- Leads from a robot's elbow joint into its forearm, round a right angle, with three leads inside.
- Datum: the joint's axis z, with the coupling face at z 0.
- Joint side: a pilot of 71.96 × 4.5 mm, a 30 mm hub that reaches to z 11.5, and two 4 mm dowels at y ±39.5, 4 mm long. A split clamp, 116 mm across, grips a lip of 93 × 2 mm with a 30 degree flank to an 87 mm neck, and needs the first 6 mm.
- Forearm side: a tube along +x with its axis at z 68 and its end at x 85. It is 75 mm outside and bored to 70.5 mm for 26 mm; it is glued, and a 4 mm cross pin enters at x 97.5 from −y.
- Load: 204 N m at the joint.
- Guests see and may touch it, so no sharp corners.
- 300 a year.

A hollow bend that shrinks from 116 to 75 mm can't be turned, and a welded mitre would leave seams in view. Sand casting in A356 makes it in one piece, and only the ends are machined.

The outside runs through elliptic sections, from the round flange at the joint to the 75 mm circle of the tube. Its wall grows from 4.5 to 6.5 mm on the way, because the section gets smaller while it bends under the same load.

At the joint a 72 mm bore takes the pilot, and two dowel holes, with 0.03 and 0.1 mm of play, set the angle. At the other end a spigot of 70.4 mm reaches 25 mm into the tube, with 0.1 mm on the diameter for glue, against a shoulder at x 85. Its bore is 62 mm, wide open for the leads. Even with the full 204 N m there it sees 204,000 / 13,650 = 15 MPa. The hole for the cross pin is 0.02 mm tight, so the pin stays put.

Three machined edges that hands or leads can reach would be sharp if left plain. The 116 mm rim at z 6, which guests can touch beside the clamp, is broken by 0.3 mm. Where the leads lie, the inner end of the 72 mm bore at z 12 and the mouth of the 62 mm bore at x 110 are broken by 0.5 mm. The cast corner inside, where the wall meets the flange at z 12, has a 2 mm radius, because a sharp one may tear as the metal shrinks.

The model, in build123d:

```python
"""Forearm elbow. A reducing bend from the elbow joint's output (z = 0) into the forearm (+x)."""

import math
from build123d import *

EDGE, LEAD = 0.3, 0.5  # broken edges and lead-in chamfers
CAST_R = 2  # inside corners of the castings
BOND = 0.1
REAM, REAM_END = 0.2, 0.6  # what a reamer takes, and how far it stops short
TIGHT = 0.02
DOWEL_PLAY = (0.03, 0.1)  # over a pair of dowels: the first hole clocks the piece, the second takes up the error of their pitch
V_ANGLE = 30  # flanks of the link couplings


class Large:
    """The joints of base, shoulder and elbow, of which this part takes the coupling, D and PORT. Here z runs along the axis toward the output, from the axis of the port,
    the joint's side opening, which points to +x; the part's own z = 0 is at OUT."""
    name = "Large"
    D, PORT_D, WALL, BLEND = 116, 114, 4, 5
    FRONT, END = 63.5, -82  # housing's mouth, cap's face
    OUT, PORT = 70, 68  # coupling faces of the output and of the port
    CAP_T, CAP_R, CAP_FLOOR = 4, 3.5, 3
    # coupling
    LIP_D, NECK_D, LIP_T, NECK_L, PILOT_D, PILOT_L = 93, 87, 2, 6, 72, 4.5
    DOWEL, DOWEL_L, DOWEL_OUT, DOWEL_R = 4, 10, 4, 39.5
    CLAMP_M, CLAMP_R, CLAMP_SEAT, CLAMP_L, CLAMP_NOTCH = 4, 50.5, 10, 20, 8
    # inside of the housing
    SKIRT_D, SEAT, RING, PORT_WALL, THROAT = 110.5, 22, 13, 5, 68
    # reducer: a size 25 hat unit with its crossed roller bearing
    GEAR_D, GEAR_BACK, GEAR_FLANGE, GEAR_FACE, REGISTER = 110, 27, 49, 61, (88, 3)
    GEAR_PCD, GEAR_N, GEAR_M, GEAR_L = 102, 12, 4, 35
    OUT_D, OUT_PCD, OUT_N, OUT_M, OUT_L, OUT_GRIP = 85, 77, 16, 4, 12, 4.8
    CAM_D, CAM, CAM_T, CAM_HUB, CAM_BORE, CAM_PCD, CAM_M, CAM_L = 61.3, 50.5, 9, 6, 26, 33, 3, 12
    RATED, PEAK = 135, 204
    # output flange
    RECESS, HUB_D, OUT_SEAL, NOSE_SEAL = 4, 30, (100, SKIRT_D, 4), (25, 32, 4)
    # motor
    STATOR_D, STATOR_BORE, STACK, STACK_L, WINDING, RIM, ROTOR_BORE = 85, 63, 15, 23, 5.5, 2.2, 51
    CARRIER_D, PLATE_SEAL, FRONT_BEARING_Z, FLOOR, CARRIER_END = 91, (91, 1.5), 20, -15, -25.5
    FRONT_BEARING, LIP_SEAL, REAR_BEARING, WASHER = (40, 52, 7), (40, 47, 4), (30, 42, 7), (41.6, 35, 0.5, 2)
    SHAFT_BORE, SHAFT_WAIST, UNDER_THREAD, COLLAR_D, TAIL_D, TAIL_FLATS, RING_BORE = 21, 27, 3.5, 54, 28, 26.5, 26
    LEAD_R, LEAD_HOLE, LEAD_D = 37, 6, 2.2
    # brake, encoders, cable tube and drive
    BRAKE_D, BRAKE_L, BRAKE_R, BRAKE_M, BRAKE_SCREW, BRAKE_GRIP = 66, 16, 29.5, 3, 16, 11
    SHIELD_BORE, SHIELD_SCREW, WINDOW_W, SIGNAL_ANGLE = 87, 30, 16, 145
    CODE_D, READER_R, READER_ANGLES = 44, 28, (190, 100)  # of the motor's head and of the output's
    TUBE_D, TUBE_BORE, TUBE_SEAT, TUBE_BEARING = 20, 17, 19.5, (20, 27, 4)
    POST_R, POST_M, POST_AF, POST_STUD = 38.5, 3, 5.5, 6
    BOARD_D, BOARD_BORE, NOTCH_R, NOTCH_W, POWER_D = 98, 22, 44, 24, 5
    # on the board, all toward the cap: rim notches by radius, angle and width; level plugs by the x, y and heading at which the lead enters;
    # upright plugs by their x, y and turn, and the x, y at which their lead comes up through a notch
    LEAD_NOTCHES, MOTOR_PITCH = [(41, 140, 12), (41, 215, 8)], 3.5
    PLUGS = {"motor": (-29, 30, 0), "tube power": (-4, -10.5, 250), "wrist feed": (-10.5, -4, 200), "tube bus": (-10.5, 6, 150), "port power": (41, -7, 215), "port bus": (39, 6, 180)}
    PEGGED = ("wrist feed",)  # Micro-Fit sockets, which snap into the board by a peg
    UPRIGHT = {"motor encoder": (-40.5, -13, 108, -38.5, -24), "output encoder": (-28.5, -20.5, 126, -37.5, -26.5), "brake": (-27, -33.5, 141, -35.5, -28),
               "thermistor": (-40.5, 16.5, 68, -37, 25.5)}


LINK_PIN = 4
LINK_PIN_L = 6
FORE_D = 75
FORE_SEAT = 70.5
FORE_SPIGOT = 25
FORE_START, FORE_BORE, ELBOW_START = 85, 62, 12
ELBOW_ROWS = [(58, ELBOW_START, -58, ELBOW_START, 58, 4.5), (58.3, 15.5, -57, 27, 57.5, 4.5), (59.7, 20, -48.5, 53, 55, 4.5), (62.3, 24, -30, 78, 50.5, 4.5),
              (66, 27, 0, 96.5, 45, 5), (72, 29.3, 33, 104, 40.5, 5.5), (78.5, 30.3, 61, 105.4, 38, 6), (FORE_START, 30.5, FORE_START, 105.5, FORE_D / 2, 6.5)]
DOWN = (Align.CENTER, Align.CENTER, Align.MAX)


def polar(r, angle, z=0):
    return Vector(r * math.cos(math.radians(angle)), r * math.sin(math.radians(angle)), z)


def circle_of(r, count, start=0):
    return [polar(r, start + 360 * k / count) for k in range(count)]


def corners(points):
    """A lathe outline as (radius, z), from rows of diameter, z and, where given, a chamfer."""
    flat, out = [Vector(p[0] / 2, p[1]) for p in points], []
    for k, (p, here) in enumerate(zip(points, flat)):
        ways = [(flat[(k + step) % len(flat)] - here).normalized() for step in (-1, 1)]
        out += [here + way * p[2] for way in ways] if len(p) > 2 else [here]
    return [(p.X, p.Y) for p in out]


def half_section(points):
    with BuildSketch(Plane.XZ) as section:
        Polygon(*corners(points), align=None)
    return section.sketch


def turned(points):
    with BuildPart() as part:
        revolve(half_section(points), Axis.Z)
    return part.part


def drilled(d, depth):
    """A hole down from the current locations."""
    Cylinder(d / 2, depth, align=DOWN, mode=Mode.SUBTRACT)


def reamed(d, depth, tight=0):
    """A blind dowel hole down from the current locations; its drill goes a little deeper."""
    drilled(d - tight, depth)
    drilled(d - REAM, depth + REAM_END)


def dowel_holes(places, d, depth):
    """The holes that slip over a pair of dowels, one reamed and one drilled, each with a lead-in."""
    with Locations(places[0]):
        reamed(d, depth, -DOWEL_PLAY[0])
    with Locations(places[1]):
        drilled(d + DOWEL_PLAY[1], depth)
    with Locations(places):
        Cone(d / 2, d / 2 + EDGE, EDGE, align=DOWN, mode=Mode.SUBTRACT)


def from_below(z, spots):
    return [Location((p.X, p.Y, z), (180, 0, 0)) for p in spots]


def elbow_loft(rows, hollow=False):
    """A bend through elliptic sections that stand square to the XZ plane; hollow gives the room inside."""
    sections = []
    for x0, z0, x1, z1, half, wall in rows:
        inner, outer, wall = Vector(x0, 0, z0), Vector(x1, 0, z1), wall * hollow
        middle, long = (inner + outer) / 2, (inner - outer).length / 2
        u, v = (inner - outer).normalized() * (long - wall * min(long / half, 1.2)), Vector(0, half - wall, 0)
        quarters = zip((u, v, -u, -v), (v, -u, -v, u))
        sections.append(Wire([Edge.make_bezier(middle + a, middle + a + b, middle + b, weights=[1, math.sqrt(0.5), 1]) for a, b in quarters]))
    return Solid.make_loft(sections)


def v_flange(j, z=0, way=-1):
    """Outline of a coupling's lip and neck, from its face at z back along way."""
    root = j.LIP_T + (j.LIP_D - j.NECK_D) / 2 * math.tan(math.radians(V_ANGLE))
    return [(j.LIP_D, z, EDGE), (j.LIP_D, z + way * j.LIP_T), (j.NECK_D, z + way * root), (j.NECK_D, z + way * j.NECK_L)]


def dowel_spots(j):
    return circle_of(j.DOWEL_R, 2, 90)


def dowel_depth(j, pressed):
    """A dowel stands out less than the pilot, which centres the coupling first."""
    return j.DOWEL_L - j.DOWEL_OUT if pressed else j.DOWEL_OUT + 2


ELBOW_PIN = Location((FORE_START + FORE_SPIGOT / 2, -FORE_SEAT / 2, Large.PORT), (90, 0, 0))


def elbow_flange_outline():
    j = Large
    return [(j.PILOT_D, ELBOW_START, LEAD), (j.D, ELBOW_START), (j.D, j.NECK_L, EDGE), *v_flange(j, 0, 1)[::-1], (j.PILOT_D, 0, LEAD)]


def elbow_spigot_outline():
    """About the forearm's axis; z is the distance from the elbow's axis."""
    end = FORE_START + FORE_SPIGOT
    return [(FORE_BORE, end, LEAD), (FORE_SEAT - BOND, end, 1), (FORE_SEAT - BOND, FORE_START), (FORE_BORE, FORE_START)]


with BuildPart() as room:  # the cored inside, rounded where the wall meets the flange
    add(elbow_loft(ELBOW_ROWS, True))
    fillet(room.faces().sort_by(Axis.Z)[0].edges(), CAST_R)

with BuildPart() as elbow:
    add(elbow_loft(ELBOW_ROWS))
    revolve(half_section(elbow_flange_outline()), Axis.Z)
    add(room.part, mode=Mode.SUBTRACT)
    with Locations(Location((0, 0, Large.PORT), (0, 90, 0))):
        add(turned(elbow_spigot_outline()))
    dowel_holes(from_below(0, dowel_spots(Large)), Large.DOWEL, dowel_depth(Large, False))
    with Locations(ELBOW_PIN):
        drilled(LINK_PIN - TIGHT, LINK_PIN_L)

result = elbow.part
```
